Carries an upright worm and its stepper in a camera head. Datum: middle of the worm, z up along it, x toward the wheel it drives.

- Wheel axis at x = 33.05, z = 0, parallel to y.
- Bearings 19 mm, with 22 mm flanges whose inner faces are at z = ±25. The lower one goes in from below.
- Floor at z = -52, round, 124 mm across about (33, -31), with a flat at y = 27.5 and the head's walls around it. M4 threads at (-17.5, -6) and (10, 15); a 3 mm dowel at (0, -14) stands 3 mm proud. The bracket swings about it to bring the worm up to 0.2 mm nearer, with screws tightened from above.
- Another wheel, 53 mm across, turns about (33, -31), up to z = -32.
- NEMA 17 stepper toward -y, its face at z = 17, belt centres 39.5 mm.
- Encoder board: M3 at x = 12, y = -14, z = ±6.5.
- Thrust 280 N along the worm.
- Yearly: 60.

The worm stands 52 mm above the floor and must still swing into mesh, so bearing seats, stem and sole are one piece, milled from a 6061 block in four set-ups: from above, from below, from +y and from +x.

The sole is 8 mm thick. Its dowel hole is 3.02 mm, a close pivot, and its screw holes are 5 mm, which leaves room for the swing. A cove in the cheeks' outline lets a straight key down to one screw; the other lies clear of them. A pocket at x > 8.5 lets the other wheel turn past.

Two 8 mm cheeks hold the bearings in 18.99 mm bores. Between the lower cheek and the sole a 19 mm gap stays open, and the lower bearing goes in through it. There only the web, 5.5 mm thick and about 30 wide, carries the thrust: 280 N x 14 mm over 149 mm³, with the direct load, is 28 MPa.

The upper cheek runs on as the stepper's plate, slotted for belt tension.

The model, in CadQuery:

```python
"""Tilt bracket."""

import math
import cadquery as cq


def four(x, y):
    """Four holes at the corners of a rectangle."""
    return [(x, y), (-x, y), (-x, -y), (x, -y)]


PITCH = {3: 0.5, 4: 0.7, 5: 0.8, 6: 1, 8: 1.25, 10: 1.5}  # ISO metric coarse
CORE = {3: 2.5, 4: 3.3, 5: 4.2, 6: 5, 8: 6.8, 10: 8.5}
LEAD_IN = 0.5
TILT_Z = 1088
SEAT_Z = 1036
WORM_SEAT = 18.99
CHEEK_IN, CHEEK_OUT, CHEEK_R = 17, 25, 12
BELT_CENTRES = 39.48
STEPPER_X = -8
STEPPER_Y = -math.sqrt(BELT_CENTRES**2 - STEPPER_X**2)
STEPPER_SCREWS = four(15.5, 15.5)
STEPPER_SLOT, STEPPER_HOLE = (4.8, 3.2), 24  # the stepper slides to tension its belt
WEB = (-17, -11)
READER_SCREWS = [(-14, 6.5), (-14, -6.5)]  # y, z
PLATE_END, PLATE_SIDE = STEPPER_Y - 20, STEPPER_X - 20
TILT_SOLE_T = 8
TILT_FOOT = TILT_Z - SEAT_Z
TILT_SOLE = [(15, PLATE_END), (15, 20), (4, 20), (-9, 10), (-22, -4), (PLATE_SIDE, -21), (PLATE_SIDE, PLATE_END)]
TILT_RELIEF = (8.5, 6, -30)  # the room for the other wheel ends here
TILT_FOOT_SCREWS = [(-17.5, -6), (10, 15)]
CLAMP_HOLE = 5
TILT_PIVOT = (0, -14)
PIVOT_PIN = (3, 12, 3)

MOTOR_SCREWS = [(STEPPER_X + x, STEPPER_Y + y) for x, y in STEPPER_SCREWS]


def worm_bracket(low, nose, knee, cove):
    """A worm bracket seen along its worm: bearing cheek, web and the stepper's plate."""
    outline = [(CHEEK_R, CHEEK_R), (knee[0][0], CHEEK_R), *knee, (PLATE_SIDE, PLATE_END), (CHEEK_R, PLATE_END)]
    return (
        cq.Workplane("XY", origin=(0, 0, low))
        .polyline(outline).close()
        .extrude(CHEEK_OUT - low)
        .edges("|Z and <Y").fillet(4)
        .edges("|Z and >Y").fillet(nose)
        .edges("|Z")
        .edges(cq.selectors.NearestToPointSelector((*knee[0], (low + CHEEK_OUT) / 2)))
        .fillet(cove)
    )


def bracket_gap(low, high, floor):
    """A slot right across a bracket."""
    return cq.Workplane("XY", origin=(0, floor, low)).box(80, 45, high - low, centered=(True, False, False))


def wheel_room():
    """What the bracket leaves free for the other wheel, below the worm's."""
    x, y, z = TILT_RELIEF
    return (
        cq.Workplane("XY", origin=(x + 11, y - 17, z))
        .rect(22, 34)
        .extrude(-TILT_FOOT)
        .edges("|Z").fillet(8.5)
    )


FOOT_GAP = (TILT_SOLE_T - TILT_FOOT, -CHEEK_OUT, WEB[1] - 0.5)  # the lower bearing goes in through it

# the key passes down its cove
bracket = worm_bracket(FOOT_GAP[0], CHEEK_R - 1, [(-CHEEK_R, WEB[1]), (-21, WEB[1]), TILT_SOLE[-2]], 8.5)
bracket = bracket.cut(bracket_gap(-CHEEK_IN, CHEEK_IN, WEB[1])).cut(bracket_gap(*FOOT_GAP))

# worm bearing seats
bracket = (
    bracket.faces(">Z").workplane(origin=(0, 0, 0))
    .hole(WORM_SEAT)
    .faces(">Z").edges("%CIRCLE")
    .edges(cq.selectors.NearestToPointSelector((0, 0, CHEEK_OUT)))
    .chamfer(LEAD_IN)
)

sole = (
    cq.Workplane("XY", origin=(0, 0, -TILT_FOOT))
    .polyline(TILT_SOLE).close()
    .extrude(TILT_SOLE_T)
    .edges("|Z").fillet(4)
)

# only the stepper's plate reaches behind the web
behind = (
    cq.Workplane("XY", origin=(0, WEB[0] - 60, -TILT_FOOT))
    .box(80, 60, TILT_FOOT + CHEEK_IN, centered=(True, False, False))
)
bracket = bracket.union(sole).cut(behind).cut(wheel_room())

# stepper
bracket = (
    bracket.copyWorkplane(cq.Workplane("XY", origin=(0, 0, CHEEK_OUT)))
    .pushPoints([(STEPPER_X, STEPPER_Y)])
    .hole(STEPPER_HOLE, CHEEK_OUT - CHEEK_IN)
    .pushPoints(MOTOR_SCREWS)
    .slot2D(*STEPPER_SLOT, angle=90)
    .cutBlind(CHEEK_IN - CHEEK_OUT)
)

# blind threads, drilled three pitches deeper
bracket = (
    bracket.copyWorkplane(cq.Workplane("YZ", origin=(CHEEK_R, 0, 0)))
    .pushPoints(READER_SCREWS)
    .hole(3, 7)
    .pushPoints(READER_SCREWS)
    .hole(CORE[3], 7 + 3 * PITCH[3])
)

# clamp screws and pivot pin, from the underside
bracket = (
    bracket.copyWorkplane(cq.Workplane("XY", origin=(0, 0, -TILT_FOOT)))
    .pushPoints(TILT_FOOT_SCREWS)
    .circle(CLAMP_HOLE / 2)
    .cutBlind(TILT_SOLE_T)
    .pushPoints([TILT_PIVOT])
    .circle((PIVOT_PIN[0] + 0.02) / 2)
    .cutBlind(PIVOT_PIN[2] + 0.8)
)

result = bracket
```
